Design the middle section of a micro servo's case, which holds the motor and angle sensor below and the gear axles above. It is 12 x 22.3 mm outside and 10.9 mm high between two covers with 0.8 mm walls; heights count from its lower joint, y from its middle. The motor, 10 x 8 x 12 mm with a 4 mm boss, stands at y = 6.05 with its shoulder at 10.4 mm. The sensor, 8.6 mm wide, sits at the same level at y = -5.15, with two 1 mm pegs and two snap hooks made for a wall 1.1 mm thick. Through it passes a 1.38 mm shaft with 30 N on it and a thrust flange at 12.4 mm. A 1.2 mm axle at y = 0.85 carries 20 N under a gear at 11.75 mm. Module 0.2 gears link all three axes. Four 1.2 mm screws pass at x ±4.55, y ±9.7. Three 1.2 mm cores leave at the sensor end over a sill 4.65 mm below the joint, sloping at 18°, and must be gripped there. 200,000 a year.

Everything hangs on one wall, the gear deck, so deck and housing are one moulding in glass-filled nylon. The deck is 1.1 mm thick to suit the sensor's hooks.

Gears this fine need true centre distances, so the bores for shaft, axle and motor boss are reamed together in one jig. Bosses 3 mm across lengthen the two axle bores and serve as thrust faces. The shaft's bore bears on about 1.55 mm: 30 / (1.38 x 1.55) = 14 MPa.

Bought motors and sensors vary in size, so crush ribs with 0.04 mm of bite take up their play. The deck stands 0.6 mm into the top cover with 0.1 mm of play, and six tabs 1.8 mm tall locate that cover to 0.02 mm a side.

A tongue hangs from a thickened end wall between two screw posts. It stops 0.95 mm above the sill, which squeezes the 1.2 mm cores by a fifth.

The model, in build123d:

```python
"""Middle case. Motor and sensor housing under the gear deck. Origin: the middle of the lower seam.

The seams, the sill, deck_top, pin_seats and all names in _z count from the servo's base, 5.3 below the origin."""

from collections import namedtuple
from math import cos, radians, sin, tan
from build123d import *

case_w = 12
case_l = 22.3
corner_r, edge_r, blend_r = 0.9, 0.3, 0.2
lower_seam = 5.3
upper_seam = 16.2
draft = 0.5
wall, inner_r = 0.8, 0.6
lip_w, lip_h, lip_play = 0.35, 0.5, 0.1  # stepped lip at the lower seam; the play is also that of the deck in the top cover
tab_w, tab_h, tab_play, tab_y = 1.6, 1.8, 0.02, 7.4  # six tabs on the deck pilot the top cover before it meets the gear pin
lead_in, end_chamfer, edge_break = 0.3, 0.2, 0.1  # on seats and pilots, on axles and their bores, and on thin walls
mould_play = 0.2  # on the size, wherever a moulded face only has to clear
output_y = -case_l / 2 + case_w / 2
centres = 6  # output to gear pin
motor_centres = 5.2  # gear pin to motor
pin_y = output_y + centres
motor_y = pin_y + motor_centres
screw_inset = 1.45
screw_clear = 1.4
screw_x, screw_y = case_w / 2 - screw_inset, case_l / 2 - screw_inset
boss_r, post_r = 1.2, 1.6  # screw bosses of the top cover, posts of the middle case
end_wall_w = 2 * (screw_x - post_r) + wall  # the thickened end wall between the posts runs half a wall into each
Gear = namedtuple("Gear", "module teeth shift tip face root_round thinning")
wheel_a = Gear(0.2, 42, -0.4, 8.64, 0.8, 0.06, 0.02)
wheel_gap = 0.4
end_play = 0.05
pin_d, pin_l, pin_z, pin_play, pin_float = 1.2, 11, 15.4, 0.01, 0.1  # both seats are reamed
sensor_bore = 1.4
flange_t = 0.5
motor_d = 10
motor_flats = 8
motor_boss_d = 4
pot_w = 8.6
hook_w = 2
hook_play = 0.05
hook_window = 1
peg_d = 1
peg_offset = 3.2
deck_z, deck_t, pilot_play = 15.7, 1.1, 0.02  # the motor's pilot bore is reamed
deck_boss_d, thrust_h, cradle_t, cradle_depth, cradle_gap = 3, 0.2, 1, 6, 4
rib_r, rib_depth, rib_bite = 0.6, 3, 0.04  # crush ribs, which take the play from motor and potentiometer
motor_rib_x, pot_rib_ys = 2.7, (-1.8, 3.2)
sill_t, jaw_angle, jaw_l, jaw_gap = 0.65, 18, 0.9, 0.95  # behind the bottom cover's end wall the lead is pinched between that cover's sloping sill and the foot of this part's tongue
jaw_w, jaw_y = 4.4, wall + lip_play - case_l / 2
deck_top = deck_z + deck_t
gear_a_z = deck_top + thrust_h + end_play
gear_b_z = gear_a_z + wheel_a.face + wheel_gap
flange_z = gear_b_z - end_play - flange_t
pin_seats = (pin_z - pin_float, pin_z + pin_l + pin_float)
ON_BASE = (Align.CENTER, Align.CENTER, Align.MIN)
HANGING = (Align.CENTER, Align.CENTER, Align.MAX)
slope = tan(radians(draft))
drill_point = tan(radians(90 - 118 / 2))
screw_places = [(sx * screw_x, sy * screw_y) for sy in (-1, 1) for sx in (-1, 1)]


def top_face(part):
    return part.faces().filter_by(Plane.XY).sort_by(Axis.Z)[-1]


def polar(radius, angle):
    return radius * cos(angle), radius * sin(angle)


def on_sill(inward, above=0):
    """(y, z) on the lead's sill, so far in from its edge, or so far square above it."""
    return jaw_y + inward, sill_t + inward * tan(radians(jaw_angle)) + above / cos(radians(jaw_angle))


def turned(profile):
    """The solid of a half section (radius, z) about z."""
    with BuildPart(mode=Mode.PRIVATE) as solid:
        with BuildSketch(Plane.XZ):
            Polygon(*profile, align=None)
        revolve(axis=Axis.Z)
    return solid.part


def corner_bosses(radius):
    """The top cover's four screw bosses, each run out into its corner."""
    with BuildSketch(mode=Mode.PRIVATE) as bosses:
        with GridLocations(2 * (screw_x + wall), 2 * (screw_y + wall), 2, 2):
            RectangleRounded(2 * (wall + radius), 2 * (wall + radius), radius)
    return bosses.sketch


def blind_hole(diameter, depth, c=lead_in):
    """A flat-ended hole along +z, with a lead-in at its mouth."""
    r = diameter / 2
    return turned([(0, 0), (r + c, 0), (r, c), (r, depth), (0, depth)])


def reamed_seat(depth):
    """The gear pin's seat along +z, with a lead-in and the drill's point."""
    r = (pin_d + pin_play) / 2
    return turned([(0, 0), (r + lead_in, 0), (r, lead_in), (r, depth), (0, depth + r * drill_point)])


def through_bore(diameter, length, lower, upper):
    """A bore along z with a lead-in at each mouth."""
    r = diameter / 2
    return turned([(0, 0), (r + lower, 0), (r, lower), (r, length - upper), (r + upper, length), (0, length)])


def pilot_tab():
    """A tab that stands on the upper seam, with its face toward the top cover's wall at y = 0"""
    with BuildPart(mode=Mode.PRIVATE) as tab:
        with BuildSketch(Plane.YZ):
            Polygon((-wall, 0), (0, 0), ((2 * lead_in - tab_h) * slope, tab_h - 2 * lead_in), (-lead_in, tab_h), (-wall, tab_h), align=None)
        extrude(amount=tab_w / 2, both=True)
    return tab.part


def tongue():
    """The upper jaw of the lead's grip, which hangs from the middle case behind the bottom cover's end wall"""
    root = lip_h + lip_play
    y, z = on_sill(0, jaw_gap)
    foot = Plane((0, y, z - lower_seam), x_dir=(1, 0, 0), z_dir=(0, *polar(1, radians(90 + jaw_angle))))
    with BuildPart(mode=Mode.PRIVATE) as jaw:
        with BuildSketch(Plane.XY.offset(root)):
            with Locations((0, jaw_y + jaw_l / 2)):
                Rectangle(jaw_w, jaw_l)
        extrude(amount=-root - lower_seam, taper=draft)
        split(bisect_by=foot)
        sole = jaw.faces().sort_by(Axis.Z)[0].edges().sort_by(Axis.Y)
        fillet([sole[0], sole[-1]], blend_r)
    return jaw.part


height, under, top = upper_seam - lower_seam, deck_z - lower_seam, deck_top - lower_seam
under_deck = Plane.XY.offset(under)
rebate, post_l, flat_y = lip_h + lip_play, under - 2 * lip_h, (motor_flats + mould_play) / 2
with BuildPart() as room:
    with BuildSketch():
        RectangleRounded(case_w - 2 * wall, case_l - 2 * wall, inner_r)
    extrude(amount=under, taper=draft)
    fillet(top_face(room).edges(), blend_r)
    with Locations(*[(x, y, under) for x, y in screw_places[:2]]):  # screw posts beside the potentiometer
        Cone(post_r - post_l * slope, post_r, post_l, align=HANGING, mode=Mode.SUBTRACT)
    with BuildSketch(under_deck):  # between them the end wall is thickened to carry the tongue
        with Locations((0, jaw_y + jaw_l + (under - rebate) * slope)):
            Rectangle(end_wall_w, jaw_l + wall, align=(Align.CENTER, Align.MAX))
    extrude(amount=rebate - under, taper=draft, mode=Mode.SUBTRACT)
    with BuildSketch(under_deck):  # cradle of the motor's inner flat
        with Locations(*[(side * (case_w + cradle_gap) / 4, motor_y - flat_y - cradle_t / 2) for side in (-1, 1)]):
            Rectangle((case_w - cradle_gap) / 2, cradle_t)
    extrude(amount=-cradle_depth, taper=draft, mode=Mode.SUBTRACT)
    stand_off = rib_r - rib_bite
    with Locations(*[(sx * motor_rib_x, motor_y + sy * (motor_flats / 2 + stand_off), under) for sx in (-1, 1) for sy in (-1, 1)],
                   *[(sx * (pot_w / 2 + stand_off), output_y + y, under) for sx in (-1, 1) for y in pot_rib_ys]):  # crush ribs, with a nose to lead in
        add(turned([(0, 0), (0, -rib_depth), (rib_r - edge_r, -rib_depth), (rib_r, rib_r - rib_depth), (rib_r, 0)]), mode=Mode.SUBTRACT)
    with BuildSketch(under_deck):  # boss under the gear pin
        with Locations((0, pin_y)):
            Circle(deck_boss_d / 2)
        with Locations((0, motor_y)):
            Rectangle(motor_d, 2 * flat_y, mode=Mode.SUBTRACT)
    extrude(amount=pin_seats[0] - deck_t - deck_z, mode=Mode.SUBTRACT)
with BuildPart() as case:
    with BuildSketch():
        RectangleRounded(case_w, case_l, corner_r)
    extrude(amount=height, taper=draft)
    with BuildSketch(Plane.XY.offset(height)):  # the deck stands up into the top cover
        Rectangle(case_w - 2 * (wall + lip_play), case_l - 2 * (wall + lip_play))
        add(corner_bosses(boss_r + lip_play), mode=Mode.SUBTRACT)
    extrude(amount=top - height)
    chamfer(top_face(case).edges(), end_chamfer)
    tab_x, tab_end = case_w / 2 - wall - tab_play, case_l / 2 - wall - tab_play
    with Locations(*[Location((sx * tab_x, sy * tab_y, height), (0, 0, -90 * sx)) for sx in (-1, 1) for sy in (-1, 1)],
                   *[Location((0, sy * tab_end, height), (0, 0, 90 - 90 * sy)) for sy in (-1, 1)]):
        add(pilot_tab())
    add(room.part, mode=Mode.SUBTRACT)
    with BuildSketch():  # rebate for the bottom cover's lip
        RectangleRounded(case_w - 2 * (wall - lip_w - lip_play), case_l - 2 * (wall - lip_w - lip_play), inner_r + lip_play)
    extrude(amount=rebate, mode=Mode.SUBTRACT)
    chamfer(case.faces().sort_by(Axis.Z)[0].inner_wires()[0].edges(), edge_break)
    add(tongue())
    for y, z in ((pin_y, gear_a_z), (output_y, flange_z)):  # thrust bosses of gear A and of the sensor shaft
        with Locations((0, y, top)):
            Cylinder(deck_boss_d / 2, z - end_play - deck_top, align=ON_BASE)
    with Locations(Location((0, pin_y, gear_a_z - end_play - lower_seam), (180, 0, 0))):
        add(reamed_seat(gear_a_z - end_play - pin_seats[0]), mode=Mode.SUBTRACT)
    with Locations((0, output_y, under)):  # lower bearing of the output
        add(through_bore(sensor_bore, flange_z - end_play - deck_z, edge_break, lead_in), mode=Mode.SUBTRACT)
    with Locations((0, motor_y, under)):  # pilot of the motor
        add(through_bore(motor_boss_d + pilot_play, deck_t, edge_break, edge_break), mode=Mode.SUBTRACT)
    with Locations(*[(side * peg_offset, output_y + peg_offset, under) for side in (-1, 1)]):
        add(blind_hole(peg_d + mould_play, deck_t, end_chamfer), mode=Mode.SUBTRACT)
    with Locations(*[(side * (pot_w / 2 + hook_play - hook_window / 2), output_y, under) for side in (-1, 1)]):  # windows for the potentiometer's hooks
        Box(hook_window, hook_w + mould_play, deck_t, align=ON_BASE, mode=Mode.SUBTRACT)
    with Locations(*screw_places):
        Cone(screw_clear / 2 + height * slope, screw_clear / 2, height, align=ON_BASE, mode=Mode.SUBTRACT)

result = case.part
```
